- Fixed collar that carries a 1.8 kg-payload bench robot on its base plate. Datum: upright joint axis, z = 0 on the bench.
- Plate below: round recess Ø100.4, floor at z 10. Six M3 screws rise through it on radius 37, at 0°, 60° and so on, into threads in the servo mount.
- Servo mount: a disc Ø84 x 19 that must end flush at z 47.
- Servo under that disc, down to z 9.5: 24.7 wide in x, reaching 10.1 toward -y and 35.1 toward +y.
- Turning drum Ø100 from z 47.6 up. Its index mark needs a partner at 90°.
- Loads: 22 N m tipping, 24.7 N m about the axis.
- Indoors, 15 to 30 °C.
- 50 a year.

The collar has to pass 22 N m of tipping from the mount to the plate and leave room for a servo in its middle.

It is printed in PLA, standing upright, so that the mount's seat comes out round and flat. The outside is Ø100, in line with the drum above, from z 10 to z 47. The seat is Ø84.4 and 19 deep, which puts the mount's top flush.

Only six ribs, 8 mm wide, carry the mount. They stand where the screws pass, so the clamping force goes straight down. The most loaded screw position sees 2 x 22 / (6 x 0.037) = 198 N. On about 79 mm² of rib that is 2.5 MPa. Between the ribs a 2.5 mm wall is enough.

The middle is open to Ø62, and a slot 25.7 wide reaches 36.1 toward +y for the servo's tail. A notch 1 mm wide at 90° is the index mark.

The part in FreeCAD (millimetres):

```python
"""Base housing."""

import FreeCAD as App
import Part
from FreeCAD import Vector
from math import cos, radians, sin

PLAY = 0.2  # a side, where printed pieces push together
LEAD = 0.4  # lead-in of seats, pockets and spigots
SCREW_RIB = 10
M3_HOLE = 3.4
MARK_W, MARK_DEPTH, MARK_L = 1, 0.6, 6  # index marks, in line when the arm stands straight up
SERVO_TAIL = 35.1
SERVO_W = 24.7
DRUM_D = 100
MOUNT_D = 84
MOUNT_H = 19
MOUNT_R = 37
SKIRT_BORE = 95
HOUSING_Z, J1_Z, HOUSING_ROOM = 10, 47, 62
HEIGHT = J1_Z - HOUSING_Z
BASE = Vector(0, 0, HOUSING_Z)
UP = Vector(0, 0, 1)


def circle_of(radius, count, first=0):
    return [(radius * cos(radians(first + k * 360 / count)), radius * sin(radians(first + k * 360 / count))) for k in range(count)]


def block(xs, ys, zs):
    return Part.makeBox(xs[1] - xs[0], ys[1] - ys[0], zs[1] - zs[0], Vector(xs[0], ys[0], zs[0]))


def both(size):
    return -size / 2, size / 2


def sectors(inner, outer, rib, count):
    """A ring of pockets between radial ribs."""
    ring = Part.makeCylinder(outer, HEIGHT, BASE).cut(Part.makeCylinder(inner, HEIGHT, BASE))
    for k in range(count):
        spoke = block((1, outer + 1), both(rib), (HOUSING_Z, J1_Z))
        ring = ring.cut(spoke.rotated(Vector(0, 0, 0), UP, k * 360 / count))
    return ring


housing = Part.makeCone(DRUM_D / 2 - LEAD, DRUM_D / 2, LEAD, BASE)
housing = housing.fuse(Part.makeCylinder(DRUM_D / 2, HEIGHT - LEAD, BASE + UP * LEAD))

seat_r = MOUNT_D / 2 + PLAY
housing = housing.cut(Part.makeCylinder(seat_r, MOUNT_H, Vector(0, 0, J1_Z - MOUNT_H)))
housing = housing.cut(Part.makeCone(seat_r, seat_r + 2 * LEAD, 2 * LEAD, Vector(0, 0, J1_Z - 2 * LEAD)))
housing = housing.cut(Part.makeCylinder(HOUSING_ROOM / 2, HEIGHT, BASE))
housing.rotate(Vector(0, 0, 0), UP, 30)  # the seams of the round faces go between the ribs

housing = housing.cut(sectors(HOUSING_ROOM / 2 - 1, SKIRT_BORE / 2, SCREW_RIB - 2, 6))  # six ribs carry the servo mount
housing = housing.cut(block(both(SERVO_W + 1), (0, SERVO_TAIL + 1), (HOUSING_Z, J1_Z)))
for x, y in circle_of(MOUNT_R, 6):
    housing = housing.cut(Part.makeCylinder(M3_HOLE / 2, HEIGHT, Vector(x, y, HOUSING_Z)))

# A notch in the drum's side
housing = housing.cut(block(both(MARK_W), (DRUM_D / 2 - MARK_DEPTH, DRUM_D / 2 + 1), (J1_Z - MARK_L, J1_Z)))

result = housing.removeSplitter()
Part.show(result)
```
